Four finger drives of a prosthetic hand pivot sideways in the palm. One piece has to centre them, let them spread under load and bring them back. Axes from the wrist's bending axis: x to the little finger, y to the palm, z to the fingertips (mm).

- Knuckle centres, with lean toward the little finger's side: index (-21.5, -6.3, 95.7), 3°; middle (-0.5, -8, 96.5), 5°; ring (20.7, -5.5, 95.5), 8°; little (41.2, 2.2, 90), 12.5°. They roll 5.5°, 4°, 2° and -1°, where plus turns the little finger's side toward the back of the hand.
- Stems: 15.4 wide, from 17 behind to 2.5 in front of the knuckle axis; pivots 32 back from it.
- Spread: up to 10° outward for index and little finger, 6° either way for the others.
- Housing heads, at the stems' front ends: drums 16 wide and 14.6 in radius, their edges rounded by 5.5. Their centres lie 2.6 from the knuckle axis toward the back of the hand and 0.6 toward the fingertips.
- Finger forks sweep 10.6 round each knuckle.
- Held between two palm shells that end at given lines; the back one's inner face is 2.5 under the hand's surface.
- Mud and water, but no sealing. 150 a year.

Springs for four pivots would need seats and catch dirt; one piece of rubber does the centring for all. About 20 mm ahead of its pivot, a stem that spreads 10° moves 20 × tan 10° = 3.5 mm. An elastomer gives that much between stems so close together and comes back. EPDM stands water and weather.

Each stem has its own way through the block, 0.3 mm smaller all round than the stem, so the rubber grips it at rest. The ways follow each finger's lean and roll, which the mould's cores must allow for.

The front edge arches over each housing and dips between them. Room of 0.6 mm is cut round the sweep of the forks, so a closing finger doesn't rub.

The shells hold the block. On its back a tongue reaches 2 mm under the upper shell, 0.1 mm below its inner face. It runs from x = -13 to 27.3, at the middle and ring fingers, and keeps the edge from lifting there. At the index and little finger only the collars' grip on the stems holds the edge down.

The part in CadQuery (millimetres):

```python
"""Knuckle block. The rubber brace whose four collars grip the stems, let the fingers spread and bring them back. It is no seal."""

import math
import cadquery as cq

FINGERS = {
    "index": ((-21.5, -6.3, 95.7), 3, 5.5),
    "middle": ((-0.5, -8, 96.5), 5, 4),
    "ring": ((20.7, -5.5, 95.5), 8, 2),
    "little": ((41.2, 2.2, 90), 12.5, -1),
}
PALM_ROWS = [
    (-30, -27, 27, -19.9, 36, 2, 2, 0), (-22, -27, 27, -22.1, 33.8, 2, 2, 0), (-14, -27, 27, -24.2, 31.7, 2, 2, 0),
    (-6, -27.4, 29, -26.3, 29, 2.1, 2.1, 0), (4, -30, 32.2, -28.4, 25, 2.3, 2.3, 0), (14, -33.6, 36.4, -29.3, 21.8, 2.5, 2.6, 0.5),
    (25, -36, 40.5, -29.5, 19, 2.7, 2.8, 1.5), (36, -37.3, 44, -29.5, 15.3, 2.8, 2.9, 3), (48, -37.5, 46.6, -29.3, 11, 3, 3.1, 4),
    (60, -37, 47.7, -29, 7.7, 3.5, 3.3, 5), (72, -36.3, 48.2, -28.4, 5.5, 3.9, 3.5, 5.4), (84, -34.8, 48.8, -27.4, 4.5, 4.6, 3.8, 4.8),
    (96, -31, 49.5, -26.3, 4, 5.5, 4.5, 3.8),
]
CROWN, VALLEYS, VALLEY = -9, (-11.3, 9.3, 29.5), (9.5, 3)  # highest line of the back; hollows between the knuckles; their depth and half width at the collars' lips
PALM_SWELLS, SWELL_RISE = [(1, 18, -2.6), (31, 13, 1.5)], (34, 62)  # the cup of the palm and the ridge beside it: middle, half width, height; where they rise
VALLEY_RISE, FLUTE_DEPTH, FLUTE_RISE = 18, 0.35, (46, 72)  # they deepen over that length, and run out over the faceplate as shallow flutes
WALL = 2.5
GAP = 0.1
BLOCK_GRIP = 0.3
SEAM_Y, SEAM_SLOPE = -6.5, 0.12  # plane between back and front
BLOCK_LINE = [(-60, 70), (-36, 73), (-20, 74.5), (-4, 75), (17, 74.3), (30, 72.3), (40, 69.5), (48, 65.8), (60, 58)]
BLOCK_FRONT = [(-60, 70), (-36, 73), (-20, 73.8), (-4, 75), (17, 76.2), (30, 76), (39, 74.3), (45, 70.5), (48, 65.8), (51, 56), (53, 40)]
COLLAR_LIPS = [[(-40, 82), (-33, 88.6), (-27, 91.2), (-20, 91.8), (-14.5, 91.3), (-11.5, 89.8)], [(-11.5, 89.8), (-8, 92.4), (-1, 93), (6, 92.2), (9.3, 89.8)],
               [(9.3, 89.8), (12.5, 91.3), (19, 90.8), (26, 88.4), (29.3, 85)], [(29.3, 85), (32.5, 86), (39, 84.7), (46, 81.8), (53, 76)]]
BLOCK_SPIGOT = (2, -13, 27.3)  # reaches under the upper shell: how far, from, to
HEAD_R, HEAD_AT, HOUSING_HALF, HOUSING_EDGE = 14.6, (-2.6, 0.6), 8, 5.5
STEM_HALF, STEM_BACK, STEM_SEAT, STEM_END = 7.7, -17, 2.5, -35
FORK_R = 10.6
KNUCKLES = {
    name: cq.Location(at) * cq.Location((0, 0, 0), (0, 0, 1), -roll) * cq.Location((0, 0, 0), (0, 1, 0), splay)
    for name, (at, splay, roll) in FINGERS.items()
}


def steps(first, last, count):
    return [first + (last - first) * k / (count - 1) for k in range(count)]


def rod_x(d, x0, x1, y=0, z=0):
    return cq.Workplane(obj=cq.Solid.makeCylinder(d / 2, x1 - x0, cq.Vector(x0, y, z), cq.Vector(1, 0, 0)))


def last_below(values, at):
    """Index of the last of the rising values that isn't above that one."""
    return sum(value <= at for value in values) - 1


def between(rows, at):
    """The row at that station, on curves through the given rows that don't overshoot them."""
    k = min(max(last_below([r[0] for r in rows], at), 0), len(rows) - 2)
    rate = lambda j, i: (rows[j + 1][i] - rows[j][i]) / (rows[j + 1][0] - rows[j][0])

    def slope(j, i):
        before, after = rate(max(j - 1, 0), i), rate(min(j, len(rows) - 2), i)
        return 2 * before * after / (before + after) if before * after > 0 else 0

    step = rows[k + 1][0] - rows[k][0]
    t = (at - rows[k][0]) / step
    return [(1 + 2 * t) * (1 - t) ** 2 * rows[k][i] + t * (1 - t) ** 2 * step * slope(k, i) + t * t * (3 - 2 * t) * rows[k + 1][i] + t * t * (t - 1) * step * slope(k + 1, i) for i in range(1, len(rows[0]))]


def oval(half_x, half_y, fullness, count, start=0.0):
    """Points at even steps round a full oval. Fullness 2 is an ellipse, 6 nearly a rectangle; a list gives back and front."""
    power = lambda a: fullness[math.sin(a) > 0] if isinstance(fullness, list) else fullness
    reach = lambda a: (abs(math.cos(a)) ** power(a) + abs(math.sin(a)) ** power(a)) ** (-1 / power(a))
    place = lambda a: (half_x * reach(a) * math.cos(a), half_y * reach(a) * math.sin(a))
    turns = steps(start, start + math.tau, 241)
    fine = [place(a) for a in turns]
    run = [0]
    for a, b in zip(fine, fine[1:]):
        run.append(run[-1] + math.dist(a, b))
    points = []
    for k in range(count):
        s = run[-1] * k / count
        i = last_below(run, s)
        points.append(place(turns[i] + (turns[1] - turns[0]) * (s - run[i]) / (run[i + 1] - run[i])))
    return points


def closed(points):
    return cq.Wire.assembleEdges([cq.Edge.makeSpline(points, periodic=True, parameters=list(range(len(points) + 1)))])


def sunk(ring, before, after, depth):
    """The ring moved in its own plane to lie that deep under the skin through it and its two neighbours."""
    square = (ring[len(ring) // 4] - ring[0]).cross(ring[len(ring) // 2] - ring[0]).normalized()
    inward = [square.cross(ring[(k + 1) % len(ring)] - ring[k - 1]).normalized() for k in range(len(ring))]
    return [p + n * (depth * math.hypot(1, (b - a).dot(n) / (b - a).dot(square))) for p, n, a, b in zip(ring, inward, before, after)]


def palm_section(along, flutes=0.0, collars=False):
    """With collars, the back dips between the knuckles until it lies round each housing."""
    x0, x1, back, front, *fullness, arch = between(PALM_ROWS, along)
    risen, points = lambda start, end: math.sin(math.pi / 2 * min(max(along - start, 0) / (end - start), 1)) ** 2, []
    for u, v in oval((x1 - x0) / 2, (front - back) / 2, fullness, 150 if collars else 80 if flutes else 40, start=2.3):
        x, share = (x0 + x1) / 2 + u, 2 * v / (front - back)
        aside = [x - at + (92 - along) * (at + 30) / 380 for at in VALLEYS]
        flute = flutes * risen(*FLUTE_RISE) * sum(math.exp(-(d / 3.2) ** 2) for d in aside)
        valley = collars * VALLEY[0] * (max(along - between(BLOCK_LINE, x)[0] + 1, 0) / VALLEY_RISE) ** 1.5 * sum((1 + (d / VALLEY[1]) ** 2) ** -1.2 for d in aside)
        swell = risen(*SWELL_RISE) * sum(height * math.exp(-((x - at) / half_width) ** 2) for at, half_width, height in PALM_SWELLS)
        points.append(cq.Vector(x, (back + front) / 2 + v + arch * ((x - CROWN) / 40) ** 2 + share * (-flute - valley if v < 0 else swell - valley / 4), along))
    return points


def palm_skin(depth=0.0):
    """All that lies that deep under the skin, from the cuff to the knuckle block."""
    rings = [sunk(*(palm_section(along + d) for d in (0, -1, 1)), depth) for along in steps(-29.5, 80, 17)]
    return cq.Workplane(obj=cq.Solid.makeLoft([closed(ring) for ring in rings]))


def before_line(line, shift=0.0, y0=-60, y1=60):
    """All that lies on the wrist's side of a line."""
    return (
        cq.Workplane("XZ", origin=(0, y0, 0))
        .spline([(x, z + shift) for x, z in line])
        .lineTo(line[-1][0], -40)
        .lineTo(line[0][0], -40)
        .close()
        .extrude(y0 - y1)
    )


def half(side):
    """The back (-1) or the front (1) of the hand."""
    corners = [(-70, SEAM_Y - 70 * SEAM_SLOPE), (70, SEAM_Y + 70 * SEAM_SLOPE), (70, 70 * side), (-70, 70 * side)]
    return cq.Workplane("XY", origin=(0, 0, -50)).polyline(corners).close().extrude(160)


def before_block():
    """All that lies on the wrist's side of the knuckle block, whose edge is further out on the palm than on the back."""
    back = before_line(BLOCK_LINE, 0, -45, 25).intersect(half(-1))
    front = before_line(BLOCK_FRONT, 0, -45, 45).intersect(half(1))
    return back.union(front, clean=False)


def stem(length, grow=0.0):
    """A knuckle housing's stem: round over the motor, flat where it sits on the frame."""
    return (
        cq.Workplane("XY", origin=(0, STEM_BACK - grow, STEM_END))
        .box(2 * (STEM_HALF + grow), STEM_SEAT - STEM_BACK + 2 * grow, length, centered=(True, False, False))
        .faces("<Y").edges("|Z").fillet(STEM_HALF - 0.3 + grow)
        .faces(">Y").edges("|Z").fillet(1 + grow)
    )


def knuckle_head(grow=0.0):
    drum = rod_x(2 * (HEAD_R + grow), -HOUSING_HALF - min(grow, 0.3), HOUSING_HALF + min(grow, 0.3), *HEAD_AT)
    return drum.edges("%CIRCLE").fillet(HOUSING_EDGE)


def below_lips():
    lips = cq.Workplane("XZ", origin=(0, -40, 0))
    for arch in COLLAR_LIPS:
        lips = lips.spline(arch)
    return lips.lineTo(COLLAR_LIPS[-1][-1][0], 50).lineTo(COLLAR_LIPS[0][0][0], 50).close().extrude(-70)


fork_way = [(-6, -8), (3, -11.4), (9, -12.5), (30, -15.5), (30, 30), (-6, 30)]

block = cq.Workplane(obj=cq.Solid.makeLoft([closed(palm_section(along, FLUTE_DEPTH, True)) for along in steps(62, 94, 11)]))
block = block.intersect(below_lips(), clean=False).cut(before_block(), clean=False)

spigot_reach, spigot_from, spigot_to = BLOCK_SPIGOT
spigot = (
    palm_skin(WALL + GAP)
    .intersect(cq.Workplane("XY", origin=(spigot_from, -40, 0)).box(spigot_to - spigot_from, 32, 90, centered=False))
    .cut(before_line(BLOCK_LINE, -spigot_reach))
    .intersect(before_line(BLOCK_LINE, 0.6))
)
block = block.union(spigot, clean=False)

for name, knuckle in KNUCKLES.items():
    left, right = -20 if name == "index" else -11.4, 20 if name == "little" else 11.4
    hollows = [
        cq.Workplane("YZ", origin=(left, 0, 0)).polyline(fork_way).close().extrude(right - left),
        rod_x(2 * FORK_R + 1.2, left + 0.1, right - 0.1),
        stem(40, -BLOCK_GRIP),
        knuckle_head(0.1),
    ]
    for hollow in hollows:
        block = block.cut(hollow.val().moved(knuckle), clean=False)

result = block
```
